In a robot joint, this piece passes up to 150 N m from the reducer to the next link's collar. Taking the collar's inner shoulder as zero, the collar has a 98 mm bore 14 mm deep, with twelve radial M5 screws at 5.5 mm on a 22.5° pitch (the four quarter points are left free) and a slot for a 5 mm key pin at 0°; the reducer's 85 mm output ring, with a 62.6 mm bore, faces it at 9 mm, with sixteen M4 threads on a 77 mm circle. It also carries a fixed 17 mm cable tube on the axis and seals the reducer's grease, both at that face and around the motor shaft's 22 mm nose, which turns at 3,000 rpm and ends at 6 mm; behind the shoulder there is 5 mm of room near the axis, and 3,000 are needed yearly.

Everything here is concentric, so the flange is turned, then drilled. C45 suits it because the radial M5 threads run inside a 9 mm plate, with only 1 mm left between thread and reducer face.

The sixteen axial holes sit halfway between the radial ones on the same 22.5° pitch, so the two sets pass each other. At 150 N m each M4 screw must transfer 150,000 / (38.5 × 16) = 244 N by friction.

A rim rises 5 mm round the reducer's ring and centres it. It also gives the collar its full 14 mm of seat. On the axis, a 34 mm hub reaches 4 mm behind the shoulder. That makes room for an 8 mm deep bonding socket for the tube, with a small lip as its stop, and a 28 mm seat for a shaft seal. An O-ring groove at 67 mm diameter lies inside the screw circle, so grease can't reach the screws.

CAD program (build123d, mm):

```python
"""Large output flange. z runs toward the reducer, from 5 mm behind the collar's inner shoulder."""

from dataclasses import dataclass
from math import pi
from build123d import *

PILOT = 0.04  # play of a register, off the spigot
LEAD = 0.5  # lead-in chamfer
SEAM = 0.5  # gap between links that turn on each other
THREAD_PITCH = {2: 0.4, 2.5: 0.45, 3: 0.5, 4: 0.7, 5: 0.8, 6: 1, 8: 1.25, 12: 1, 20: 1.5, 23: 1, 76: 1, 112: 1}
CLEARANCE = {2: 2.4, 2.5: 2.9, 3: 3.4, 4: 4.5, 5: 5.5, 6: 6.6, 8: 9}


@dataclass
class CodeRing:
    """An absolute encoder's magnet ring, as radii. Its reader's pole width and the count of pole pairs set the master track; the nonius track lies inside it"""

    reader: str
    pairs: int
    pole: float
    track_pitch: float
    inner: float
    outer: float

    @property
    def reader_at(self):
        return self.pairs * self.pole / pi - self.track_pitch / 2


RING_44 = CodeRing("iC-MU200", 32, 2, 4, 15, 22)
RING_65 = CodeRing("iC-MU150", 64, 1.5, 3.6, 25, 32.5)


class Joint:
    """Sizes of a joint, as radii unless named _d. z runs from the seam to the cap, x along the branch."""

    ring_height, cap_wall, cap_gap = 2, 2, 0.25
    ring_spigot, ring_wall, ledge, mouth_wall = 6, 2.5, (2.5, 1), 2  # the cap ring's threaded spigot, the ledge under its cap, and the housing round its thread
    cap_cord, cap_groove = 1.5, (2, 1.2)  # the cap ring's O-ring; width and depth of its gland
    groove_z, groove_width, groove_depth = 0.8, 3, 2  # of the seam seal
    stretch, lip = 0.4, 0.7  # how far the groove widens that seal, and how far the skirt then bends its lip
    magnet, reader_gap, hub_gap, hub_web, casing_lip, tail_width = 1, 1.4, 0.8, 1.5, 1.4, 4
    board_thickness, dowel_d, dowel_length, set_screw = 1.6, 3, 12, (2.5, 3)
    flange, gear_spigot, collar_recess, tube_wall, tube_flat, bridge = 2, 2, 0.25, 0.9, 0.2, 1.5
    cord, cord_groove = 1, (1.5, 0.75)  # the reducer's O-rings; width and depth of their grooves
    torque_constant = 0.16  # N m for each ampere in the windings; 3500 rpm idle on 48 V

    def __init__(j):
        j.inside = j.radius - j.wall
        j.top = j.length - j.ring_height
        j.cap_thread = j.radius - j.mouth_wall  # M112 x 1
        j.cap_land, j.cap_thread_depth = j.cap_thread + 0.2, j.ring_spigot + 0.5
        j.cap_groove_root = j.cap_land - j.cap_groove[1]
        j.collar = j.skirt - SEAM
        j.gear_step = j.gear_z + j.spline_height
        j.plate_z = j.gear_z + j.gear_length
        j.casing_z = j.plate_z + j.flange
        j.bulkhead_z = j.casing_z + j.casing_flange
        j.screw_z = j.bulkhead_z + j.bulkhead
        j.front_z = j.casing_z + j.spigot - j.bearing_width
        j.seal_z = j.front_z - 0.2 - j.seal_width
        j.stack_z = j.casing_z + j.spigot + 0.5 + j.winding
        j.rear_z = j.stack_z + j.stack + j.winding + 0.5
        j.brake_z = j.rear_z + j.bearing_width + 2
        j.washer_z = j.brake_z - j.casing_lip - j.washer
        j.rear_bearing_z = j.washer_z - j.bearing_width
        j.brake_top = j.brake_z + j.brake_height
        j.board_z = j.brake_z + j.standoff
        j.board_top = j.board_z + j.board_thickness
        j.bridge_z = j.board_top + j.spacer
        j.magnet_z = j.board_z - j.reader_gap - j.magnet
        j.hub, j.hub_z, j.hub_screw_z = j.shaft + 2.5, j.brake_top - 0.8, j.brake_top + 1.4
        j.hub_top = j.magnet_z - 1 - j.hub_gap
        j.shaft_end = j.hub_top - j.tail_width
        j.nose = j.shaft - 1.5
        j.nose_seat, j.nose_z = j.nose + 3, j.gear_z - j.seal_width
        j.mouth_z = j.seat_z - j.seal_width
        j.tube_z = j.mouth_z + 1
        j.tube_end = j.magnet_z + 5
        j.bore, j.boss = j.tube - j.tube_wall, j.tube + 2.5
        j.lead_z = j.rear_z - j.winding / 2 - 0.5


class Large(Joint):
    """J1 to J3."""

    name = "Large"
    radius, length, axis_z, branch, blend, cap = 58, 139, 74, 66, (7, 3), 49
    wall, skirt, seat, skirt_play, seat_z, collar_height = 4, 55.5, 49, 0.08, 5, 19
    collar_screw, collar_screw_z, collar_angles, key = (5, 16), 10.5, [22.5 * k for k in range(16) if k % 4], (5, 12)
    gear_size, gear, spline, gear_z, spline_height, gear_length = 25, 55, 42.5, 14, 12, 34
    flexspline, race, gear_pilot, gear_seal, output_seal, wave_width = 31, 42, 42, 45, 33.5, 10
    output_circle, output_count, output_screw = 38.5, 16, (4, 16)
    fixed_circle, fixed_count, fixed_screw, module_screw = 50, 12, (4, 25), (4, 25)
    casing_flange, bulkhead, spigot, casing = 7.5, 6, 2, 45
    stator, air_gap, stack, winding, lead_d = 42.5, 28.5, 16, 4.5, 6
    bearing, shaft, bearing_seat, bearing_width, inner_ring = 6805, 12.5, 18.5, 7, 14.4
    washer, washer_free, preload = 1.1, 2.5, 195  # fitted and free height, and newtons
    seal_seat, seal_width, rotor_seat, tube, tail_bearing, tail_seat = 16, 4, 14, 8.5, 6703, 11.5
    brake, brake_height, brake_circle, brake_screw = 37, 13, 33, (3, 20)
    standoff, standoff_circle, board_screw, board, board_flat, spacer = 24, 41.5, (3, 6), 49, 44, 10
    output_ring, motor_ring = RING_44, RING_65
    sockets = {"shaft": (0, 37.5, 180), "branch": (37.5, 0, 90), "motor": (-37.7, 0, 90), "brake": (0, -38, 0), "wrist": (15, -35, 0)}  # x, y and turn on the board
    rated, peak, motor_torque, brake_torque = 87, 150, 1.8, 1.8


LARGE = Large()


@dataclass
class Holes:
    """A pattern of like holes. Each place lies in the mouth, with +z out of the work."""

    places: list
    d: float
    depth: float
    thread: float = 0  # tapped so deep; d is then the thread's size
    sink: float = 0  # diameter of a 90 degree countersink
    reamed: bool = False
    flat: bool = False  # flat-bottomed
    blind: bool = False  # of a reamed hole

    @property
    def core(self):
        return self.d - THREAD_PITCH[self.d] if self.thread else self.d


FLIP = Rot(180, 0, 0)
DOWN = (Align.CENTER, Align.CENTER, Align.MAX)


def around(count, start=0):
    return [start + 360 * k / count for k in range(count)]


def on_top(r, z, angles):
    return [Rot(0, 0, a) * Pos(r, 0, z) for a in angles]


def beneath(r, z, angles):
    return [p * FLIP for p in on_top(r, z, angles)]


def radial(r, z, angles):
    return [p * Rot(0, 90, 0) for p in on_top(r, z, angles)]


def sunk(places, depth):
    return [p * Pos(0, 0, -depth) for p in places]


def within(frames, places):
    return [f * p for f in frames for p in places]


def drill(*patterns):
    over = 0.25
    for h in patterns:
        with Locations(*sunk(h.places, -over)):
            if h.thread < h.depth:
                Cylinder(h.core / 2, h.depth + over, align=DOWN, mode=Mode.SUBTRACT)
            if h.thread:
                Cylinder(h.d / 2, h.thread + over, align=DOWN, mode=Mode.SUBTRACT)
            if h.sink:
                Cone(h.d / 4, h.sink / 2 + over, h.sink / 2 + over - h.d / 4, align=DOWN, mode=Mode.SUBTRACT)


def chamfered(corners):
    """The outline through corners (r, z) or (r, z, chamfer)."""
    points = []
    for before, corner, after in zip([corners[-1], *corners], corners, [*corners[1:], corners[0]]):
        here = Vector(corner[:2])
        ends = [here + (Vector(p[:2]) - here).normalized() * corner[2] for p in (before, after)] if corner[2:] else [here]
        points += [(p.X, p.Y) for p in ends]
    return points


def section(corners):
    with BuildSketch(Plane.XZ) as sketch:
        with BuildLine():
            Polyline(*chamfered(corners), close=True)
        make_face()
    return sketch.sketch


def band(inner, outer, z0, z1):
    return [(inner, z0), (outer, z0), (outer, z1), (inner, z1)]


def key_place(j, r):
    """A pin in the flange slides into the collar's slot, so that the link fits one way and the screw holes meet"""
    return radial(r, j.collar_screw_z, [0])[0]


def key_hole(j, frame=Location()):
    d, length = j.key
    return Holes([frame * key_place(j, j.seat)], d, length - (j.collar - j.seat) + 1, reamed=True, blind=True)


def collar_threads(j, frame=Location()):
    d, length = j.collar_screw
    thread = length - (j.collar - j.seat) + 2.5 * THREAD_PITCH[d]
    return Holes(within([frame], radial(j.seat, j.collar_screw_z, j.collar_angles)), d, thread + 2 * THREAD_PITCH[d], thread)


def output_flange_profile(j):
    r, hub, socket = j.seat - PILOT / 2, j.nose_seat + 3, j.tube + PILOT / 2
    return [(j.bore, j.mouth_z), (hub, j.mouth_z, LEAD), (hub, j.seat_z), (r, j.seat_z, LEAD), (r, j.collar_height, LEAD), (j.spline, j.collar_height, LEAD), (j.spline, j.gear_z),
            (j.nose_seat, j.gear_z, LEAD), (j.nose_seat, j.nose_z), (socket, j.nose_z, LEAD), (socket, j.tube_z), (j.bore, j.tube_z)]


def output_angles(j):
    return around(j.output_count, 22.5 + 180 / j.output_count)


def output_flange_holes(j):
    return [Holes(beneath(j.output_circle, j.seat_z, output_angles(j)), CLEARANCE[j.output_screw[0]], j.gear_z - j.seat_z), collar_threads(j), key_hole(j)]


j = LARGE

width, depth = j.cord_groove
with BuildPart() as flange:
    revolve(section(output_flange_profile(j)), Axis.Z)
    revolve(section(band(j.output_seal - width / 2, j.output_seal + width / 2, j.gear_z - depth, j.gear_z)), Axis.Z, mode=Mode.SUBTRACT)
    drill(*output_flange_holes(j))

result = flange.part
```
